Light from a lamp on a circuit board has to leave a watertight PC-ABS housing through its lid, to show a pool cleaner's owner that the machine is on. The lid has a round seat, 9.2 mm across and 2 mm deep, with a 5 mm hole through the 3 mm of plastic below. The board's top lies 29.4 mm below the seat's floor, and a light pipe 4 mm across stands over the seat and carries the light on. The joint must stay tight at 3 m depth, where 0.3 bar presses the part into its seat with about 2 N; 50,000 are made a year.

The lamp sits almost 30 mm down, so a flat pane would catch little of its light. I give the window a stem that, once welded, reaches to about 3 mm above the board. It tapers from 4.2 to 3.6 mm, clears the 5 mm hole, and ends in a polished face.

Polycarbonate is clear and welds to PC-ABS, so no O-ring or screw is needed. Under the 9 mm flange runs a ring-shaped ridge, 0.6 mm wide and 0.4 mm high, midway between the hole and the rim. Ultrasound melts it into a tight joint.

The mould opens along the stem, so no parting line crosses the ridge. The gate meets a flat cut 0.5 mm into the flange's rim; what remains of it then stays clear of the seat's wall, and the window lies square for welding.

CAD program (CadQuery, mm):

```python
"""Pod window. A clear stem that reaches down to the light, under a flange that is welded to the lid.

Z is up, from the floor of the pool; the floor of the lid's seat lies at LID_TOP, z = 122.
"""

from math import radians, tan
import cadquery as cq

WALL = 2.5
LEAST_DRAFT = 0.6
WELD_RIDGE = (0.6, 0.4)  # width and height of the ridge that an ultrasonic weld melts; welded pieces are drawn still standing on it
POD_Z = 119
POD_FLOOR_Z = 55
POD_WALL = 3
BATTERY = (68, 56, 19)
PAD = (56, 44, 3)
PAD_SQUEEZE = 1
BOARD = (92, 54, 1.6)
BOARD_LIFT = 7.5
PIPE_D, WINDOW = 4, (9, 2)  # the light leaves the pod by a window that is welded into the lid; the pipe stands on it, in the water
WINDOW_GATE_X = 4  # a flat on the window's flange keeps the gate's vestige clear of its seat
LID_TOP = POD_Z + POD_WALL
POD_FLOOR = POD_FLOOR_Z + POD_WALL
BATTERY_Z = POD_FLOOR + PAD[2] - PAD_SQUEEZE
CARRIER_Z = BATTERY_Z + BATTERY[2] + PAD[2] - PAD_SQUEEZE
BOARD_Z = CARRIER_Z + WALL + BOARD_LIFT
BOARD_TOP = BOARD_Z + BOARD[2]
WINDOW_Z = LID_TOP + WELD_RIDGE[1]


def slope(angle):
    return tan(radians(angle))


(flange, thick), (wide, high), r = WINDOW, WELD_RIDGE, (WINDOW[0] + PIPE_D + 1) / 4
tip = BOARD_TOP + 3.5
tip_r = (PIPE_D - 0.4) / 2
root_r = tip_r + (WINDOW_Z - tip) * slope(LEAST_DRAFT)

# stem, weld ridge and flange in one turned profile
window = (
    cq.Workplane("XZ")
    .polyline([
        (0, tip),
        (tip_r, tip),
        (root_r, WINDOW_Z),
        (r - wide / 2, WINDOW_Z),
        (r - 0.1, WINDOW_Z - high),
        (r + 0.1, WINDOW_Z - high),
        (r + wide / 2, WINDOW_Z),
        (flange / 2, WINDOW_Z),
        (flange / 2, WINDOW_Z + thick),
        (0, WINDOW_Z + thick),
    ])
    .close()
    .revolve(360, (0, 0), (0, 1))
)

# flat at the gate
gate = cq.Workplane("XY", origin=(WINDOW_GATE_X, 0, WINDOW_Z)).box(
    flange, flange, 4 * thick, centered=(False, True, True)
)

result = window.cut(gate)
```
